- The driven wheel of a robotic mower, without its tyre and cover. Datum: the tyre's inner side face; distances count outward along the axle.
- Shaft: 10 mm steel with two flats 8 mm apart. The flats start at a shoulder at 14 mm and end with the shaft at 34 mm, where an M5 screw and a 15 mm washer hold the wheel.
- The axle's housing, 24.2 mm in diameter, reaches out to 13 mm.
- Rubber tyre: bore 169 mm, 37 mm wide. It has six keyways, 4 mm wide, that reach out to 86.5 mm radius, and four pockets at 17 mm, 25 mm long, that reach out to 86.3 mm.
- Snap-on cover: its skirt is 162.2 mm across, with a bead of 163.6 mm whose outer edge lies at 31.45 mm. It seats at 36 mm.
- Torque 3 N m, peaks of 6 N m; load 50 N standing, more over bumps.
- Mud, water, sun on the rim; 40,000 a year.

Peak torque at the flats decides the material. With 6 N m, each flat is pressed with 6,000 / 4 = 1,500 N on half its 6 mm width. Over 20 mm of hub that is 25 MPa on average and about 50 at the edge, which PA6-GF30 carries.

The web starts at 14 mm, 1 mm clear of the axle's housing, and is 3 mm thick. Eight ribs run from hub to rim, and eight shorter ones and a ring stiffen the outer part.

The rim is about 2.5 mm thick and 170 mm across, so the tyre sits slightly stretched. Six keys take the torque and four beads keep the tyre from walking off.

Four barbs inside the rim hold the cover. Posts of the mould reach them through windows in the web, so the undercuts need no side action.

The hub ends level with the shaft, so the washer tightens on steel and doesn't crush the plastic.

The model, in CadQuery:

```python
"""Wheel."""

from math import hypot, radians, tan
import cadquery as cq

FINE = 0.6  # draft in degrees: ribs, bosses and bores
WHEEL_R = 105
RIM_R = 85
TREAD = 37
WEB_Z = 14  # from the wheel's inner face
COVER_R = 82.3
COVER_Z = 36
SHAFT_R = 5
SHAFT_FLATS = 8


def block(x0, x1, y0, y1, z0, z1):
    return cq.Workplane("XY", origin=(x0, y0, z0)).box(x1 - x0, y1 - y0, z1 - z0, centered=False)


def spun(profile):
    """The profile (r, z) revolved about the z axis."""
    return cq.Workplane("XZ").polyline(profile).close().revolve(360, (0, 0, 0), (0, 1, 0))


def rod(d, z0, z1):
    return cq.Workplane("XY", origin=(0, 0, z0)).circle(d / 2).extrude(z1 - z0)


def rib(a, b, width, tip, root):
    """A straight rib along x from a to b that thickens toward its root."""
    grow = 2 * tan(radians(FINE)) * (tip - root)
    return (
        cq.Workplane("XY", origin=((a + b) / 2, 0, root))
        .rect(b - a + grow, width + grow)
        .extrude(tip - root, taper=FINE)
    )


def spiral(count, shape, first=0):
    """Copies of shape, evenly spaced about the z axis."""
    copies = [shape.rotate((0, 0, 0), (0, 0, 1), first + k * 360 / count).val() for k in range(count)]
    return cq.Workplane("XY").newObject(copies)


def inside_corner(edge):
    """Whether the edge is a sharp hollow at the web or up the side of a rib."""
    c = edge.Center()
    r = hypot(c.x, c.y)
    if abs(c.z - (WEB_Z + 3)) < 0.01:
        return r > 1  # all but the full circle round the rim's outside
    # the free ends of the short ribs stay sharp
    return WEB_Z + 3 < c.z < WEB_Z + 10 and abs(c.y) > 0.01 and not COVER_R - 12 < r < COVER_R - 3


def shaft_end(z0, z1, play=0):
    flats = (SHAFT_FLATS + play) / 2
    return rod(2 * SHAFT_R + play, z0, z1).intersect(block(-8, 8, -flats, flats, z0, z1))


def rim_beads(play=0.0):
    """Four short beads round the rim that keep the tyre on, or their pockets."""
    z, crown, long = WEB_Z + 3, RIM_R + BEAD, 12 + play
    ring = spun([(RIM_R - 1, z - 2.1), (crown - 0.05, z - 1.7), (crown, z), (crown - 0.05, z + 1.7), (RIM_R - 1, z + 2.1)])
    return spiral(4, ring.intersect(block(0, WHEEL_R, -long, long, 0, TREAD)), first=45)


def tyre_key():
    """A rounded key on the rim, fullest at mid height."""
    middle = cq.Sketch().rect(3, 4).vertices().fillet(0.8)
    end = cq.Sketch().rect(2.6, 3.6).vertices().fillet(0.6)
    return (
        cq.Workplane("XY")
        .placeSketch(
            end.moved(cq.Location((RIM_R, 0, 1))),
            middle.moved(cq.Location((RIM_R, 0, WEB_Z + 3))),
            end.moved(cq.Location((RIM_R, 0, COVER_Z - 1))),
        )
        .loft(ruled=True)
    )


BEAD = 1.3
HUB_END = WEB_Z + 20
BARB_Z, BARBS = 31.5, 4
WHEEL_BLEND, WHEEL_SPRUE, SPRUE_D = 1.2, (26, 0), 4


def make_wheel():
    # web, rim and hub
    wheel = spun([
        (0, WEB_Z), (COVER_R + 0.1, WEB_Z), (COVER_R + 0.3, 0), (RIM_R - 0.2, 0),
        (RIM_R, WEB_Z + 3), (RIM_R - 0.2, COVER_Z), (COVER_R + 0.7, COVER_Z),
        (COVER_R + 0.3, COVER_Z - 0.5), (COVER_R + 0.1, WEB_Z + 3),
        (8.2, WEB_Z + 3), (8, HUB_END), (0, HUB_END),
    ])
    wheel = wheel.edges("%CIRCLE").filter(lambda e: abs(e.Center().z - WEB_Z) < 0.01).fillet(WHEEL_BLEND)

    # ribs and the ring that ties them
    wheel = wheel.union(spiral(8, rib(7.5, COVER_R + 1, 2, WEB_Z + 13, WEB_Z + 1), first=22.5))
    wheel = wheel.union(spiral(8, rib(45, COVER_R - 6, 2, WEB_Z + 12, WEB_Z + 1)))
    wheel = wheel.union(spun([(44, WEB_Z + 1), (46.2, WEB_Z + 1), (46, WEB_Z + 12), (44.2, WEB_Z + 12)]))

    # the sprue's stub, which the cover hides
    height = COVER_Z - WEB_Z - 1
    sprue = cq.Solid.makeCone(
        SPRUE_D / 2 + tan(radians(FINE)) * height, SPRUE_D / 2, height, cq.Vector(*WHEEL_SPRUE, WEB_Z + 1)
    )
    wheel = wheel.union(cq.Workplane(obj=sprue))
    wheel = wheel.edges().filter(inside_corner).fillet(WHEEL_BLEND)

    wheel = wheel.union(spiral(6, tyre_key()))  # keys for the tyre
    wheel = wheel.union(rim_beads())

    # barbs that hold the cover, and the windows below them
    barb = (
        cq.Workplane("XZ")
        .polyline([
            (COVER_R + 1, BARB_Z), (COVER_R + 1, BARB_Z + 3.5), (COVER_R + 0.1, BARB_Z + 3.5),
            (COVER_R - 1.1, BARB_Z + 0.6), (COVER_R - 1.1, BARB_Z),
        ])
        .close()
        .extrude(5, both=True)
    )
    wheel = wheel.union(spiral(BARBS, barb))
    window = block(COVER_R - 4, COVER_R + 2, -6, 6, WEB_Z - 2, WEB_Z + 5).intersect(rod(2 * COVER_R + 0.2, 0, 30))
    wheel = wheel.cut(spiral(BARBS, window))

    # bore for the shaft, with a lead-in
    wheel = wheel.cut(shaft_end(WEB_Z - 1, HUB_END + 1, 0.1))
    lead_in = spun([(0, WEB_Z), (SHAFT_R + 0.5, WEB_Z), (SHAFT_R, WEB_Z + 0.5), (0, WEB_Z + 0.5)])
    return wheel.cut(lead_in.intersect(block(-8, 8, -4.05, 4.05, 0, 40)))


result = make_wheel()
```
